Please seal the joint between a robot's cast motor house and the hood on top of it. Oily dust and splashes must stay out, and the hood comes off now and then for service.

Datum is the joint's centre. The house's rim measures 183 × 154 mm outside, and its opening 167 × 138 with R10 corners. The hood has the same outside, with R7 corners and a 4 mm wall. Four M5 screws pass through the joint, at −71.5 and +7.5 along the long side and 68 to either side of the middle. Round each thread the house has a boss of R8 that juts into the opening.

Both faces are milled flat. The hood's height allows for 0.8 mm between them when tightened. One per robot, 200 robots a year, and no money for a cutting tool.

NBR stands the oil, and a flat sheet is enough between two milled faces. Cut 1 mm thick, it is squeezed by a fifth to the 0.8 mm that the hood allows. At this number a laser cuts it straight from the drawing, without a die.

The frame follows the house's rim, 183 × 154 outside and 167 × 138 inside, so it is 8 mm wide. That is twice the hood's wall and leaves room for misplacing it.

The screws need more. They lie 68 mm from the middle, while the frame's inner edge lies at 69, so a plain frame would leave their holes open toward the inside. An eye of R7 round each screw closes them: with a 5.5 mm hole, 4.25 mm of rubber remains. The eyes stay within the house's R8 bosses, so they are supported all round.

CAD program (build123d, mm):

```python
"""Hood gasket. The joint's centre lies at x = 43.5, y = 0."""

from types import SimpleNamespace as Sizes
from build123d import *

CLEAR = {2.5: 2.9, 3: 3.4, 4: 4.5, 5: 5.5, 6: 6.6, 8: 9, 10: 11, 12: 13.5}
GASKET = 1
HOUSE_X = (-48, 135)
HOUSE_HALF = 77
HOUSE_WALL = 8
HOOD = Sizes(top=403, rise=19, chamfer=(35, 30), wall=4, screws=(-28, 51), screw_y=68, seat=331, groove=10, spot=13)


def cut(holes):
    """Takes a piece's holes and seats out of the part that is being built."""
    for group in holes.values():
        add(group.solids(), mode=Mode.SUBTRACT)


HOOD_SCREWS = [(x, y) for x in HOOD.screws for y in (-HOOD.screw_y, HOOD.screw_y)]


def gasket_outline(outline, opening, screws, screw, boss=0):
    with BuildSketch() as gasket:
        add(outline)
        add(opening, mode=Mode.SUBTRACT)
        with Locations(*screws):
            if boss:
                Circle(boss)
        add(outline, mode=Mode.INTERSECT)
        with Locations(*screws):
            Circle(CLEAR[screw] / 2, mode=Mode.SUBTRACT)
    return gasket.sketch


def hood_gasket():
    outline, opening = (Pos(sum(HOUSE_X) / 2, 0) * RectangleRounded(HOUSE_X[1] - HOUSE_X[0] - 2 * wall, 2 * (HOUSE_HALF - wall), r) for wall, r in ((0, 7), (HOUSE_WALL, 10)))
    return gasket_outline(outline, opening, HOOD_SCREWS, 5, 7)


outline = hood_gasket()
thick = GASKET
holes = {}

with BuildPart() as piece:
    extrude(outline, amount=thick)
    cut(holes)

result = piece.part
```
